The nose of a 3 kg floor robot rests on one small roller in a swivelling fork, which trails as the robot turns. The roller spins on a fixed 3 mm steel pin 9 mm above the floor; the fork's cheeks stand about 17 mm apart, its roof is 19 mm above the floor, and it leaves 9.8 mm in front of and behind the pin. It normally carries 3 N at 0.3 m/s among dust and hair, but a child stepping on the nose can put 250 N on it; 50,000 a year.

The pin's height fixes the radius at 9 mm, which leaves 1 mm under the fork's roof. I use 16 mm of the width between the cheeks, so the roller has play on both sides.

Nylon 6 runs dry on a steel pin and is tough under a blow. The bore is 3.2 mm. At 250 N the pressure in it is 250 / (3 × 16) = 5.2 MPa, which is low for this plastic.

The outside is a barrel: 9 mm radius in the middle and 7.7 at the ends. It touches a hard floor near its middle, so it scrubs less when the fork swivels than a straight cylinder would.

A solid roller would have thick walls that sink as they cool. I core a ring-shaped pocket 7 mm deep from each end, which leaves a 2 mm web, a hub and a rim. The mould parts at the crown, the largest diameter, so both halves draw freely.

The model, in build123d:

```python
"""Caster roller. Its axis, level in use, is z here; the origin is its centre, 9 mm above the floor."""

from build123d import *

ROLLER_R = 9
ROLLER_W = 16
ROLLER_PIN = 3
CUT = Mode.SUBTRACT


def outline(points):
    """A closed outline; a third number rounds that corner."""
    with BuildSketch() as sketch:
        Polygon(*[p[:2] for p in points], align=None)
        for p in points:
            if len(p) > 2:
                fillet(sketch.vertices().sort_by_distance((*p[:2], 0))[0], p[2])
    return sketch.sketch


half = ROLLER_W / 2
with BuildPart() as roller:
    with BuildSketch(Plane.XZ):
        with BuildLine():
            ThreePointArc((ROLLER_R - 1.3, -half), (ROLLER_R, 0), (ROLLER_R - 1.3, half))
            Polyline((ROLLER_R - 1.3, half), (ROLLER_PIN / 2 + 0.1, half), (ROLLER_PIN / 2 + 0.1, -half), (ROLLER_R - 1.3, -half))
        make_face()
        for s in (1, -1):
            add(outline([(3.3, s * half), (6.1, s * half), (5.9, s), (3.6, s)]), mode=CUT)
    revolve(axis=Axis.Z)

result = roller.part
```
